Close the top of a 10 mm air cylinder and guide its rod. Take the ledge on which the cover rests as datum. The cylinder's mouth flares to 10.6 at the ledge. The seat above it is 11 mm in diameter, and a circlip's underside lies 6.1 up. An O-ring with a 1.2 mm cord sits in a 12.9 groove of the seat, centred at 4.5.

The rod is 4.97 mm stainless steel and moves 3.15 mm, up to 180 times a minute. It needs a U-packing of 5 × 8 × 2.2, with its lips toward the pressure below. When the cylinder opens, a urethane washer of 8 mm outside diameter strikes the cover from beneath with up to 55 N. Air pressure reaches 0.7 MPa. Yearly need: 1,500.

The rod runs directly in the cover, so I choose brass, which slides well on stainless steel and needs no separate bush. It is turned, reamed and grooved in one chucking, which keeps rod bore, packing groove and outside concentric.

The outside is 10.96, an easy fit in the 11 mm seat, and squeezes the 1.2 cord to 0.97. The height of 6.1 equals the space from ledge to circlip. The 0.3 chamfer that leads the cover through the O-ring leaves a flat of only 10.36, however, which misses the ledge's 10.6 edge: at rest the cover settles 0.12 low, on its chamfer. Air and washer both push it up against the circlip, where it works, so the chamfer can stay. The 5.0 bore guides the rod over the top 2.4 mm with 0.03 of play.

The packing's groove is 8 in diameter and 2.5 wide, starting 1.2 above the underside. Below it the mouth is opened to 5.8, so the packing can be folded in and air reaches its lips. The ring left round the mouth is still wide enough for the washer to strike.

The model, in build123d:

```python
"""Rod cover."""

from build123d import *

MOUTH = 0.25
EDGE = 0.3  # edge break and lead-in
COVER_D = 11
COVER_PLAY = 0.04
COVER_H = 6.1
ROD_BORE = 5
PACKING_D = 8
PACKING_GROOVE_W = 2.5
PACKING_Z = 1.2
COVER_MOUTH_D, COVER_MOUTH_EDGE = 5.8, 0.2  # the packing folds in through this mouth, and the air reaches its lips
DOWN = (Align.CENTER, Align.CENTER, Align.MAX)
NZ = (0, 0, -1)


def facing(normal, *points):
    """Places at the points whose z axis is the normal."""
    return [Plane(origin=p, z_dir=normal).location for p in points]


def drilled(d, depth):
    """A hole below each current place."""
    Cylinder(d / 2, depth, align=DOWN, mode=Mode.SUBTRACT)


def sunk(d, lead=MOUTH):
    """A 90 degree lead-in at the mouth of a hole."""
    Cone(d / 2 - lead, d / 2 + lead, 2 * lead, align=DOWN, mode=Mode.SUBTRACT)


def half_section(points):
    """The face between (diameter, z) points, to be revolved about z."""
    with BuildSketch(Plane.XZ) as section:
        with BuildLine():
            Polyline([(d / 2, z) for d, z in points], close=True)
        make_face()
    return section.sketch


def ring_cut(d, z, width):
    with Locations((0, 0, z)):
        Cylinder(d / 2, width, mode=Mode.SUBTRACT)


outside = COVER_D - COVER_PLAY
with BuildPart() as cover:
    revolve(half_section([(ROD_BORE, 0), (outside - 2 * EDGE, 0), (outside, EDGE), (outside, COVER_H), (ROD_BORE, COVER_H)]), Axis.Z)
    with Locations(facing(NZ, (0, 0, 0))):
        drilled(COVER_MOUTH_D, PACKING_Z + PACKING_GROOVE_W)
        sunk(COVER_MOUTH_D, COVER_MOUTH_EDGE)
    ring_cut(PACKING_D, PACKING_Z + PACKING_GROOVE_W / 2, PACKING_GROOVE_W)

result = cover.part
```
